A servo motor drives a grease-filled reducer from below, and this part holds the two together. Datum: the reducer's rear face and axis.

- Reducer: a Ø100.4 bore in its rear face; four M5 threads, 12 deep, on a 117 mm circle at 0°, 90°, 180° and 270°.
- Motor: 100 mm square flange, pilot Ø95 × 4, four 6.6 mm holes on a 115 mm circle at 45° to the reducer's threads. Its shaft is Ø24 × 45 and must reach 28 mm into the reducer. The motor has its own shaft seal, which keeps the grease out of it.
- Grease must not leak at either face, and must be refillable from the side through an M6 nipple.
- Loads: the motor's 3.9 kg and 9.5 N m of torque.
- Room: a Ø150 cylinder round the axis, nipple apart.
- Need: 400 a year.

The shaft's 45 mm less 28 mm leaves 17 mm between the two faces, and that is the flange's thickness. Everything that matters is concentric, so I turn it from 6061-T6 and then drill it.

A 2 mm spigot of Ø100.38 centres it in the reducer. A Ø95 recess, 4.1 mm deep, takes the motor's pilot with 0.1 mm to spare, so the motor seats on its flange.

Each joint has an O-ring of 2 mm cord in a space 1.5 mm deep, squeezed by a quarter. The ring toward the reducer lies inside the screw circle, so grease can't reach the screws.

The outside is Ø132, which leaves 7.5 mm beyond the centres of the M5 holes. The motor's M6 threads are blind, 45° away from these. A 4 mm grease way runs in from the rim at 22.5°, between both sets of holes, and starts with the M6 thread for the nipple.

CAD program (build123d, mm):

```python
"""J1 motor adapter."""

import math
from types import SimpleNamespace as Sizes
from build123d import *

PITCH = {3: 0.5, 4: 0.7, 5: 0.8, 6: 1, 8: 1.25, 10: 1.5}
CLEAR = {3: 3.4, 4: 4.5, 5: 5.5, 6: 6.6, 8: 9, 10: 11}
RUN_OUT = 2.5  # pitches drilled beyond a blind thread
LEAD_IN = 0.5  # chamfer of seats and spigots
SLIP = 0.02  # a spigot is this much under its seat


def circle_of(pcd, count, start=0, centre=0):
    angles = [math.radians(start + 360 * k / count) for k in range(count)]
    return [(centre + pcd / 2 * math.cos(a), pcd / 2 * math.sin(a)) for a in angles]


MOTOR_1000 = Sizes(square=100, pilot=95, pilot_h=4, pcd=115, screw=6, shaft=24, shaft_l=45, key=8, key_up=3, length=144, brake=0, socket=14, rated=3.18, peak=9.54)
J1_GEAR = Sizes(flange=160, flange_h=16, body=127, body_h=42, out=100, out_h=21, ring_pcd=144, ring_screw=8, out_pcd=68, out_screw=10, rear_pcd=117, oring=104,
                pins=108, waist=56, bearing=114, bearings=(-29, 2), dowel_pcd=86, port=22.5, motor=MOTOR_1000)
GREASE = Sizes(z=-6.5, way=4, nipple=6, thread=7, plug=8, seal=(14, 8.2, 1))  # in by a nipple in this part, out by a plug at the reducer's output end
CORD = 2
GROOVE_W = 2.8
GROOVE_H = 1.5
ADAPTER_H, ADAPTER_BORE, ADAPTER_RIM, ADAPTER_THREAD = 17, 50, 7.5, 10
MOTOR_ORING, PILOT_GAP = 52, 0.1
LOW = (Align.CENTER, Align.CENTER, Align.MIN)
FLIP = Rot(180, 0, 0)


def above(points, z):
    return [Pos(x, y, z) for x, y in points]


def below(points, z):
    return [Pos(x, y, z) * FLIP for x, y in points]


def rod(d, z0, z1, mode=Mode.ADD):
    with Locations((0, 0, z0)):
        Cylinder(d / 2, z1 - z0, align=LOW, mode=mode)


def bore(d, z0, z1):
    rod(d, z0, z1, Mode.SUBTRACT)


def lathe(profile, mode=Mode.ADD):
    with BuildSketch(Plane.XZ) as half:
        Polygon(*profile, align=None)
    revolve(half.sketch, Axis.Z, mode=mode)


def holes(places, d, depth):
    with Locations(*places):
        bore(d, -depth, 0)


def tapped(places, size, depth):
    """Blind threads, with the tap drill's run-out."""
    holes(places, size, depth)
    holes(places, tap_drill(size), depth + RUN_OUT * PITCH[size])


def tap_drill(size):
    return {8: 6.8}.get(size, size - PITCH[size])


def grease_port(gear):
    return Rot(0, 0, gear.port) * Pos(gear.rear_pcd / 2 + ADAPTER_RIM, 0, GREASE.z) * Rot(0, 90, 0)


gear = J1_GEAR

motor, r, spigot, c = gear.motor, gear.rear_pcd / 2 + ADAPTER_RIM, gear.out / 2 + 0.2 - SLIP / 2, LEAD_IN
groove, recess = gear.oring / 2 + CORD / 2, -ADAPTER_H + motor.pilot_h + PILOT_GAP
with BuildPart() as part:
    lathe([(ADAPTER_BORE / 2, 2), (spigot - c, 2), (spigot, 2 - c), (spigot, 0), (r, 0), (r, -ADAPTER_H), (motor.pilot / 2 + c, -ADAPTER_H),
           (motor.pilot / 2, -ADAPTER_H + c), (motor.pilot / 2, recess), (ADAPTER_BORE / 2, recess)])
    lathe([(groove - GROOVE_W / 2, 0), (groove + GROOVE_W / 2, 0), (groove + GROOVE_W / 2, -GROOVE_H), (groove - GROOVE_W / 2, -GROOVE_H)], Mode.SUBTRACT)
    bore(MOTOR_ORING + 2 * CORD, recess, recess - PILOT_GAP + GROOVE_H)
    holes(above(circle_of(gear.rear_pcd, 4), 0), CLEAR[5], ADAPTER_H)
    tapped(below(circle_of(motor.pcd, 4, 45), -ADAPTER_H), motor.screw, ADAPTER_THREAD)
    tapped([grease_port(gear)], GREASE.nipple, GREASE.thread)
    holes([grease_port(gear)], GREASE.way, r - ADAPTER_BORE / 2 + 1)

result = part.part
```
